This hood covers a robot's 2.4 GHz receiver at the top of a mast and holds the whip aerial upright above it. Heights count from the top of the base disc, angles from straight ahead.

- Base disc: 90 mm across and 4 thick, with 3.2 mm holes on a 34 mm radius at 60°, 180° and 300°. Tapping screws 2.9 × 13 come up through them.
- Receiver: 14 high. It covers 4 to 26 mm ahead of the axis and 20 to each side.
- Whip: on the axis. Its root is 4 mm thick and 16 long, and a thinner rod above it brings the whole to 58 mm. The root's lower end must be at least 75 up, with a lead reaching it from inside.
- Radio waves must pass.
- Leaves brush the whip as the robot drives.
- Outdoors, in sun and spray drift; five a year.

Radio waves must pass, so the hood is plastic: PA12, powder printed, which makes a dome with inner bosses without a mould.

The skin is 84 mm across, 88 high and 2.5 thick, with a broad round shoulder that sheds leaves. A 6 mm high rim widens the foot to the disc's 90 mm. Inside, three 13 mm bosses, 12 high, take the screws. Their 2.3 mm pilots give 9 mm of thread, and they clear the receiver by nearly 3.

A 13 mm stub on the crown rises to 100 mm. Its 4.2 mm bore takes 14 mm of the whip's root, glued in from 86 up, so a brushed whip bears on a long bore and not on the edge of a hole in the thin skin. The stub passes the load on to the skin round a 13 mm circle. The bore opens inside for the lead.

Two fine ribs run up the outside. The whip's bore is the crown's only opening, and the glued root fills it. Vents there would let rain and spray in: an 8 mm hole straight ahead on a 27 mm radius would reach 3 mm over the receiver. Nothing needs them.

The part in OpenSCAD (millimetres):

```openscad
/* Dome. */

$fn = 180;

DOME_R = 42;
DOME_HIGH = 88;
DOME_SCREW_R = 34;
eps = 0.01;

// Half the section of a round post with a rounded top edge.
module half_section(r, high, round_r, foot = 0) {
    steps = $fn / 4;
    polygon(concat(
        [[0, -foot], [r, -foot]],
        [for (k = [0 : steps])
            let (a = 90 * k / steps)
            [r - round_r + round_r * cos(a), high - round_r + round_r * sin(a)]],
        [[0, high]]
    ));
}

// Half the section of the dome, so far inside its skin.
module dome_outline(inset, foot = 0) {
    half_section(DOME_R - inset, DOME_HIGH - inset, DOME_R - 3 - inset, foot);
}

module shell() {
    difference() {
        union() {
            rotate_extrude() dome_outline(0);
            cylinder(r = DOME_R + 3, h = 6);
            for (turn = [-35, 145])
                rotate([0, 0, turn])
                    rotate([90, 0, 0])
                        linear_extrude(height = 1.2, center = true)
                            dome_outline(-0.6);
            translate([0, 0, DOME_HIGH - 3])
                rotate_extrude() half_section(13 / 2, 15, 4);
        }
        rotate_extrude() dome_outline(2.5, eps);
    }
}

// screw bosses
module bosses() {
    linear_extrude(height = 12)
        for (a = [60, 180, 300])
            rotate(a)
                translate([DOME_SCREW_R, 0])
                    difference() {
                        circle(d = 13);
                        circle(d = 2.3);
                    }
}

difference() {
    union() {
        shell();
        bosses();
    }
    // the whip's bore, the crown's only opening
    translate([0, 0, 60]) cylinder(r = 2.1, h = 60);
}
```
